- Joins a cross bar to a landing leg of a drone. It covers one side of the crossing; a part of opposite hand covers the other. They face each other on the plane through both tubes' axes.
- Datum: where the two axes cross.
- Leg: 20 mm outside diameter, runs through, with a cross hole at the datum.
- Bar: 16 mm outside diameter, at 112° to the leg's downward direction. It ends 17 mm from the datum and has a cross hole at 32 mm.
- Both holes are for M4 and square to the plane.
- In a hard landing the leg pulls on the bar with 360 N.
- Mud, crop chemicals, stones.
- Wanted: 800 a year.

Eight hundred a year justify a small mould, provided it stays simple. As half a tee the piece has no undercut, so an open-and-shut tool makes it without side cores. I use PA6 with 30 % glass for stiffness at the bolts.

The leg's sleeve is 40 mm long with 3 mm walls. The branch reaches 44 mm along the bar. Inside 17 mm its bore narrows to 13.5 mm, a ledge behind the bar's end.

Each half stops 0.3 mm short of the middle plane. The bolts therefore close the halves on the tubes before they meet, and take up tolerances. Both bolts sit on flat bosses 13.5 mm high, with 2° of draft.

The outer bolt also passes through the bar. At 360 N it presses on about 2 x 4 x 5.5 = 44 mm² of plastic, or 8 MPa, so the joint doesn't depend on grip alone.

The part in CadQuery (millimetres):

```python
"""Bar tee left."""

import math
import cadquery as cq


def sin(degrees):
    return math.sin(math.radians(degrees))


def cos(degrees):
    return math.cos(math.radians(degrees))


def polar(radius, degrees):
    return (radius * cos(degrees), radius * sin(degrees))


CLEAR = {3: 3.4, 4: 4.5, 5: 5.5, 6: 6.4}
LEG_D = 20
LEG_SPLAY = 22
BAR_D = 16
TEE_WALL, TEE_L, TEE_REACH, TEE_BOLT, TEE_BOSS_D, TEE_LEDGE, TEE_GAP = 3, 40, 44, 32, 10, 2.5, 0.6
BAR_TEE_SEAT = 17

TEE_FLAT = LEG_D / 2 + TEE_WALL + 0.5  # the bolts' seats
branch_d = BAR_D
angle = 90 + LEG_SPLAY
seat = BAR_TEE_SEAT
bolts = [(0, 0), polar(TEE_BOLT, angle)]

branch = cq.Plane(origin=(0, 0, 0), xDir=(0, 0, 1), normal=(*polar(1, angle), 0))

piece = cq.Workplane("YZ").circle(LEG_D / 2 + TEE_WALL).extrude(TEE_L / 2, both=True)
piece = piece.union(
    cq.Workplane(branch).circle((branch_d + 2 * TEE_WALL - 0.4) / 2).extrude(TEE_REACH)
)
for bolt in bolts:
    piece = piece.union(
        cq.Workplane("XY").center(*bolt).circle(TEE_BOSS_D / 2 + 0.5).extrude(TEE_FLAT, taper=2)
    )

piece = (
    piece
    .cut(cq.Workplane("YZ").circle(LEG_D / 2).extrude(TEE_L, both=True))
    .cut(cq.Workplane(branch).workplane(offset=seat).circle(branch_d / 2).extrude(TEE_REACH - seat))
    .cut(cq.Workplane(branch).circle((branch_d - TEE_LEDGE) / 2).extrude(seat))
    .cut(cq.Workplane("XY").pushPoints(bolts).circle(CLEAR[4] / 2).extrude(TEE_FLAT))
)

result = piece.intersect(
    cq.Workplane("XY")
    .workplane(offset=TEE_GAP / 2)
    .box(4 * TEE_REACH, 4 * TEE_REACH, TEE_REACH, centered=(True, True, False))
)
```
